Every other part of a 3-inch racing quadcopter is fixed to this one. Datum: the middle of the four rotors, at the top face; the nose points to -y. Sizes in mm.
- Motors at (±53, ±44), each on four M2 screws on a 9 mm circle, 45° off the line to the centre. A 4 mm retaining clip and the shaft's end reach 1.6 below each motor's foot.
- M2 board posts at (±18, 0) and (0, ±18).
- M2 frame screws at (±7.5, -17.7) and (±7.5, 41).
- A USB plug, 11 x 8.5, comes up at (2.3, -2.3), its long side at 45°.
- An upright power plug, 10.2 wide, stands at the tail from y = 41.8 back.
- A 1.8 W video transmitter lies at y = 31 and needs cooling.
- 75 N up or down at any motor leaves no bend.
- Damp grass, frequent crashes. Light weight matters.
- 2,000 a year.

The 75 N at a motor decides the section. An arm 13 mm wide in 2 mm sheet has a modulus of 8.7 mm³. Over the 49 mm from motor to root, 75 N makes 424 MPa. Aluminium 7075-T6 yields at about 500 MPa, so it springs back; at 1.5 mm it would not. The metal also spreads the transmitter's heat.

The whole outline is routed from flat sheet, with the arms in one piece with the body, so there are no joints to work loose. Inner corners have radii of 1.1 mm or more, which a 2 mm cutter can follow. Black anodising protects it from damp.

Each arm widens to a six-sided pad about 23.5 mm across under its motor, with a 4.8 mm hole that clears the clip. Two side lobes carry the outer board posts and leave 2.2 mm of metal outside the holes. A notch 11 mm wide lets the power plug stand in the tail.

The model, in build123d:

```python
"""Plate."""

import math
from build123d import *

M2_CLEAR = 2.2
MOTOR_X, MOTOR_Y = 53, 44
REACH = math.hypot(MOTOR_X, MOTOR_Y)
SWEEP = math.degrees(math.atan2(MOTOR_Y, MOTOR_X))
ARMS = {"front left": -SWEEP, "front right": 180 + SWEEP, "rear right": 180 - SWEEP, "rear left": SWEEP}
PLATE_T = 2
ARM_HALF, NECK_U = 6.5, 56.5
PAD_HALF, PAD_TIP, PAD_TIP_HALF = 12.4, 13, 5
BODY_HALF, FRONT_Y, TAIL_Y, TAIL_R = 11, -20.8, 44, 4
LOBE_X, LOBE_HALF, LOBE_ROOT = 21.3, 2, 17.6
NOTCH_HALF, NOTCH_Y = 5.5, 41.4  # room for the power plug
USB_OPENING = (11.6, 9, 2.5)  # length, width and corner radius
CLIP_HOLE = 4.8
FOOT_PCD = 9  # 1404 motor foot, 4 x M2
STACK = 25.5  # whoop board pattern, set cornerwise
POSTS = [(STACK / math.sqrt(2) * x, STACK / math.sqrt(2) * y) for x, y in ((1, 0), (0, 1), (-1, 0), (0, -1))]
STANDOFF_X, STANDOFF_FRONT, STANDOFF_REAR = 7.5, -17.7, 41
STANDOFFS = [(x, y) for y in (STANDOFF_FRONT, STANDOFF_REAR) for x in (STANDOFF_X, -STANDOFF_X)]
BOARD_TURN = 45
USB_AT = (0, -3.2)  # upright socket under the board


def turned(point, angle):
    """A point of an arm's or the board's frame in the craft's frame."""
    c, s = math.cos(math.radians(angle)), math.sin(math.radians(angle))
    return (point[0] * c - point[1] * s, point[0] * s + point[1] * c, *point[2:])


def rounded(corners, plane=Plane.XY):
    """A polygon on a plane from (x, y, corner radius)."""
    with BuildSketch() as sketch:
        with BuildLine():
            Polyline(*[c[:2] for c in corners], close=True)
        make_face()
        for x, y, radius in corners:
            if radius > 0.1:
                fillet(sketch.vertices().sort_by_distance((x, y, 0))[0], radius)
    return plane * sketch.sketch


def both_sides(half):
    """The corners of a symmetric outline from those of its +x side."""
    return half + [(-x, *rest) for x, *rest in reversed(half) if x]


def motor_holes():
    return [turned((FOOT_PCD / 2, 0), 45 + 90 * k) for k in range(4)]


def plate_outline():
    def edge_at(x, v, angle):
        return (x, x * math.tan(math.radians(angle)) + v / math.cos(math.radians(angle)))

    pad = [(NECK_U, -ARM_HALF, 6), (REACH - 0.5, -PAD_HALF, 5), (REACH + PAD_TIP, -PAD_TIP_HALF, 2.5)]
    pad += [(u, -v, r) for u, v, r in reversed(pad)]
    return rounded(both_sides([
        (BODY_HALF, FRONT_Y, 0.7), (*edge_at(BODY_HALF, -ARM_HALF, -SWEEP), 1.1), *[turned(c, -SWEEP) for c in pad],
        (*edge_at(LOBE_ROOT, ARM_HALF, -SWEEP), 1.6), (LOBE_X, -LOBE_HALF, 3), (LOBE_X, LOBE_HALF, 3), (*edge_at(LOBE_ROOT, -ARM_HALF, SWEEP), 1.6),
        *[turned(c, SWEEP) for c in pad], (*edge_at(BODY_HALF, ARM_HALF, SWEEP), 1.6),
        (BODY_HALF, TAIL_Y, TAIL_R), (NOTCH_HALF, TAIL_Y, 1), (NOTCH_HALF, NOTCH_Y, 1.1)]))


def plate_screw_holes():
    return POSTS + STANDOFFS + [turned((REACH + u, v), angle) for angle in ARMS.values() for u, v in motor_holes()]


def usb_opening():
    with BuildSketch() as opening:
        with Locations(turned(USB_AT, BOARD_TURN)):
            RectangleRounded(*USB_OPENING, rotation=BOARD_TURN)
    return opening.sketch


with BuildPart() as plate:
    extrude(plate_outline(), PLATE_T, dir=(0, 0, -1))
    with BuildSketch():
        add(usb_opening())
        with Locations(*plate_screw_holes()):
            Circle(M2_CLEAR / 2)
        with Locations(*[turned((REACH, 0), angle) for angle in ARMS.values()]):
            Circle(CLIP_HOLE / 2)
    extrude(amount=-PLATE_T, mode=Mode.SUBTRACT)

result = plate.part
```
